Close the rear of a 10 mm bore air cylinder, airtight at 8 bar. Depths are from the housing's front face.

- Seat: 10.5 mm across, from 23 to about 24.9 mm, then sloping out to 11 mm at 25.3 mm.
- Circlip: its front face at 25.4 mm holds the cover against everything that pushes rearward.
- Seal: O-ring 8.5 × 1 mm, nitrile.
- Piston: its elastic cushion, 7 mm across, must land at 24.0 mm and needs room to bulge. A magnet 8 mm across stops 1 mm ahead of the seat and comes 0.4 mm nearer in a blow.

The cushion brings 0.04 J each stroke, from 2 kg at 200 mm/s. The cover is pushed in by hand, with the O-ring already on it. -20 to 80 °C. One per cylinder, 20,000 a year.

A round plug with a groove is bar work, so it is turned from 6061-T6, with dish, rim and groove in one chucking, then anodised.

It is 2.4 mm long, from the seat's start to the circlip, and 10.46 mm across, so it slides in by hand. A dish 7.7 mm across and 1 mm deep puts the landing floor at 24.0 mm and leaves the cushion 0.35 mm all round. The magnet stays 0.6 mm clear of the rim in a blow.

The floor is 1.4 mm thick. Air at 8 bar stresses it by about 1.24 × 0.8 × 5.25² / 1.4² = 14 MPa, which leaves plenty for the blow.

The O-ring's groove is 8.9 mm across and 1.3 mm wide, centred at 24.15 mm, where the seat is still 10.5 mm. The 1 mm cord has 0.8 mm of height there, so it is squeezed by 20%. The wall between groove and dish is 0.6 mm. The front edge is chamfered 0.15 mm.

The model, in CadQuery:

```python
"""Rear cover. The face that bears on the circlip at z = 0, the dish up."""

import cadquery as cq

STROKE = 5
LENGTH = 27
BORE_AT = 8  # the H8 bore begins at this shoulder, which takes the thrust and the blow of the out-stroke
REAR_SEAT_D, REAR_SEAT_AT = 10.5, 23  # H8 seat of the rear cover, wider than the piston's lip
BREAK = 0.15  # broken edges
FIT = 0.04  # off the diameter of a shaft that slides in its hole
CUSHION_L = 2
SEAL_GROOVE_W = 2.5
GUIDE_L = 1.5
MAGNET_T = 2
BUMPER_L = 2
PISTON_FLANGE_T = 1
PISTON_AT = BORE_AT + CUSHION_L + STROKE
SEAL_AT = PISTON_AT + PISTON_FLANGE_T
GUIDE_AT = SEAL_AT + SEAL_GROOVE_W
MAGNET_AT = GUIDE_AT + GUIDE_L
BUMPER_AT = MAGNET_AT + MAGNET_T
REAR_STOP_AT = BUMPER_AT + BUMPER_L
CLIP_T = 1
CLIP_EDGE = 0.6
CLIP_AT = LENGTH - CLIP_EDGE - CLIP_T
REAR_COVER_L = CLIP_AT - REAR_SEAT_AT
DISH_D, DISH_DEPTH = 7.7, REAR_STOP_AT - REAR_SEAT_AT  # the rear cushion lands on its floor
RING_GROOVE_D, RING_GROOVE_W, RING_AT = 8.9, 1.3, 24.15  # 20% squeeze, 75% full

ring_groove = (
    cq.Workplane("XY")
    .workplane(offset=CLIP_AT - RING_AT)
    .circle(REAR_SEAT_D / 2)
    .circle(RING_GROOVE_D / 2)
    .extrude(RING_GROOVE_W / 2, both=True)
)

cover = (
    cq.Workplane("XY")
    .circle((REAR_SEAT_D - FIT) / 2)
    .extrude(REAR_COVER_L)
    .faces(">Z")
    .edges()
    .chamfer(BREAK)
    .cut(ring_groove)
    .faces(">Z")
    .workplane(origin=(0, 0, REAR_COVER_L))
    .hole(DISH_D, DISH_DEPTH)
)

result = cover
```
